- Pivot pin for a small link in a gauge. The same pin serves at both ends of the link.
- Fixed side: a brass plate 1 mm thick with a 1.3 mm hole. The pin must sit firmly and square in it, for good.
- Moving side: a link 0.6 mm thick with a 1.9 mm hole, lying on the plate's front face. It must turn freely and not come off.
- Room: 1.7 mm in front of the plate's front face, where another plate begins.
- Load: a steady pull of about 0.2 N, always the same way.
- It runs in glycol and is never serviced.
- Two in each gauge, 40,000 a year.

The link must stay free however hard the pin is fastened, so the pin has a shoulder that takes the riveting force. The shoulder is 1.8 mm in diameter and 0.8 mm long. The 0.6 mm link keeps 0.2 mm of end play and 0.1 mm of play in its hole. The steady pull holds that play to one side.

Below the shoulder a 1.2 mm shank passes through the plate. Its tail is staked to 1.8 mm across and 0.5 mm high, wider than the 1.3 mm hole. The head is 2.8 mm across and 0.6 mm thick, so it retains the link. Head and shoulder stand 1.4 mm above the plate, within the 1.7 mm available.

At 40,000 a year, heading from wire suits so small a stepped pin. Brass C260 is ductile enough to head and then to stake.

The model, in build123d:

```python
"""Link rivet. As staked; the link turns on the shoulder.

z = 0 is the end of the staked tail; the front face of the plate, SECTOR_T thick, is at z = 1.5.
"""

from build123d import *

SECTOR_T = 1
LINK_T = 0.6
LINK_PLAY = 0.1
STAKE_H = 0.5
RIVET_D, SHOULDER_D, RIVET_HEAD_D, RIVET_HEAD_H = 1.2, 1.8, 2.8, 0.6
ON_FLOOR = (Align.CENTER, Align.CENTER, Align.MIN)


def stepped(steps, edge=0):
    """A round piece from z = 0 up: a diameter and the height where it ends, for each step."""
    with BuildPart() as pin:
        for (d, top), (_, bottom) in zip(steps, [(0, 0)] + steps):
            with Locations((0, 0, bottom)):
                Cylinder(d / 2, top - bottom, align=ON_FLOOR)
        if edge:
            rims = pin.edges().filter_by(GeomType.CIRCLE).sort_by(Axis.Z)
            chamfer([rims[0], rims[-1]], edge)
    return pin.part


SHOULDER_L = LINK_T + 2 * LINK_PLAY

neck = STAKE_H + SECTOR_T

result = stepped([(1.5 * RIVET_D, STAKE_H), (RIVET_D, neck), (SHOULDER_D, neck + SHOULDER_L),
                (RIVET_HEAD_D, neck + SHOULDER_L + RIVET_HEAD_H)], 0.2)
```
